Each rotor of a belt-driven aircraft has a toothed pulley at the lower end of its upright shaft. The same pulley passes the rotor's lift into the bearing above. Heights are from the belt's middle plane.

- Belt: HTD 3M, 4 mm wide, from a 16-tooth wheel. The rotor turns 1.375 times slower than that wheel.
- The belt makes a quarter twist on its way, so it tries to climb off both sides.
- Shaft: 5 mm, with a flat 4 mm long and 0.4 mm deep centred at +5.85.
- The bearing's inner ring, 6.9 mm across, has its lower face at +10. Its housing ends at +9.1 round a 9.6 mm opening.
- A loose ring, 25.4 mm outside, 16 mm bore, 0.8 mm thick, closes the lower side.
- A guide roller comes within 17.8 mm of the axis.
- 0.23 N m, 10 N upward, up to 6,000 rpm. 6,000 pulleys a year.

The speed ratio asks for 22 teeth. The blank is turned from 6061-T6 and the teeth are milled from below, so the upper flange can be solid while the lower one is the loose ring, staked onto a 16 mm spigot. Both flanges are 25.4 mm across, about 2.6 mm above the teeth all round, to hold a belt that arrives twisted. They clear the guide roller by 5 mm.

The track is 4.8 mm wide for the 4 mm belt. Above the upper flange a 13 mm hub takes an M3 set screw at the height of the shaft's flat. At peak the screw holds 0.23 N m.

The hub stops at +8.5, just under the housing. From there a nose 6.6 mm across and 1.5 mm long goes up through the opening to the inner ring at +10. It carries the lift straight into the ring and stays off the shield and the outer ring.

The model, in build123d:

```python
"""Rotor pulley, upright: z = 0 is the underside of its teeth, 2.4 below the belt's middle plane."""

import math
from build123d import *

SHAFT_Z = 41
ARM_Z = 60
SHAFT_D = 5
BEARING_W = 5
RING_NOSE_D = 6.6
BELT_PITCH = 3
PITCH_LINE = 0.38
GROOVE_R, GROOVE_DEPTH, GROOVE_FLANK, TOOTH_TIP_R = 1, 1.3, 15, 0.3  # a round root, flared flanks and rounded tips
ROTOR_TEETH = 22
ARM_TRACK = 4.8
FLANGE_T = 0.8
STAKE_PROUD, STAKE_LAND, STAKE_OVER, STAKE_H = 0.6, 0.7, 0.35, 0.4  # the spigot's rim is peened over its flange
ROTOR_FLANGE = (25.4, 16)
PULLEY_HUB_D, PULLEY_HUB = 13, 5.3
MAIN_RECESS_D, MAIN_RECESS = 32, 5.4
BASE_BOTTOM = -10
BASE_TOP = 8.5
BASE_LIP = 1
BASE_BEARINGS_Z = (BASE_BOTTOM + BASE_LIP, BASE_TOP - BASE_LIP - BEARING_W)


def outline(points, plane=Plane.XZ):
    with BuildSketch(plane) as sketch:
        Polygon(*points, align=None)
    return sketch.sketch


def hole(at, along, d, depth):
    """Takes a round hole out of the piece that is being built."""
    add(Solid.make_cylinder(d / 2, depth, Plane(at, z_dir=along)), mode=Mode.SUBTRACT)


def tip_radius(teeth):
    return teeth * BELT_PITCH / (2 * math.pi) - PITCH_LINE


def groove_form(teeth):
    """For the groove on +x: the centre of its root, the normal of its +y flank, and the centre of the rounded tip there."""
    root, flank = Vector(tip_radius(teeth) - GROOVE_DEPTH + GROOVE_R, 0), Vector(1, 0).rotate(Axis.Z, GROOVE_FLANK)
    normal = flank.rotate(Axis.Z, 90)
    across = root.dot(normal) + GROOVE_R + TOOTH_TIP_R
    return root, normal, normal * across + flank * math.sqrt((tip_radius(teeth) - TOOTH_TIP_R) ** 2 - across ** 2)


def grooves(teeth, z):
    root, normal, tip = groove_form(teeth)
    crest = tip.normalized()
    side = [root + normal * GROOVE_R, tip - normal * TOOTH_TIP_R, tip + (crest - normal).normalized() * TOOTH_TIP_R, tip + crest * TOOTH_TIP_R, tip + crest]
    other = [Vector(p.X, -p.Y) for p in side]
    with BuildSketch() as groove:
        with BuildLine():
            ThreePointArc(side[0], root - (GROOVE_R, 0), other[0])
            for points in (side, other):
                Line(*points[:2])
                ThreePointArc(*points[1:4])
            Polyline(side[3], side[4], other[4], other[3])
        make_face()
    with BuildSketch(Plane.XY.offset(z)) as sketch:
        with PolarLocations(0, teeth):
            add(groove.sketch)
    return sketch.sketch


def bored(profile, bore):
    """A turned piece: its outside from bottom to top, and a plain bore."""
    with BuildPart() as piece:
        revolve(outline([(bore / 2, profile[0][1]), *profile, (bore / 2, profile[-1][1])]), Axis.Z)
    return piece.part


PULLEY_Z = SHAFT_Z - ARM_TRACK / 2  # the underside of a rotor pulley's teeth
ROTOR_NOSE = ARM_Z + BASE_BEARINGS_Z[0] - PULLEY_Z - ARM_TRACK - FLANGE_T - PULLEY_HUB
ROTOR_PULLEY = (ROTOR_TEETH, SHAFT_D, ARM_TRACK, *ROTOR_FLANGE, ROTOR_NOSE)


def set_screw_z(track):
    return track + FLANGE_T + PULLEY_HUB / 2


def spigot_profile(d, staked):
    """From the end of the teeth outward, as staked or as turned."""
    r, end, head = d / 2, FLANGE_T + STAKE_PROUD, FLANGE_T + STAKE_H
    if staked:
        return [(r, 0), (r, FLANGE_T), (r + STAKE_OVER, FLANGE_T), (r + STAKE_OVER, head), (r - STAKE_LAND, head), (r - STAKE_LAND, end)]
    return [(r, 0), (r, end - 0.2), (r - 0.2, end)]


def pulley_profile(teeth, bore, track, flange, spigot, nose, staked):
    r, top = tip_radius(teeth), track + FLANGE_T + PULLEY_HUB
    below = [(x, -z) for x, z in spigot_profile(spigot, staked)[::-1]] if spigot else []
    above = [(RING_NOSE_D / 2, top), (RING_NOSE_D / 2, top + nose)] if nose else []
    return [*below, (r, 0), (r, track), (flange / 2, track), (flange / 2, track + FLANGE_T), (PULLEY_HUB_D / 2, track + FLANGE_T), (PULLEY_HUB_D / 2, top - 0.3), (PULLEY_HUB_D / 2 - 0.3, top), *above]


def pulley(teeth, bore, track, flange, spigot, nose, staked=True):
    blank = bored(pulley_profile(teeth, bore, track, flange, spigot, nose, staked), bore)
    with BuildPart() as piece:
        add(blank)
        extrude(grooves(teeth, 0), amount=track, mode=Mode.SUBTRACT)
        hole((0, 0, set_screw_z(track)), (1, 0, 0), 3, PULLEY_HUB_D)
        if not spigot:
            hole((0, 0, 0), (0, 0, 1), MAIN_RECESS_D, MAIN_RECESS)
    return piece.part


result = pulley(*ROTOR_PULLEY)
```
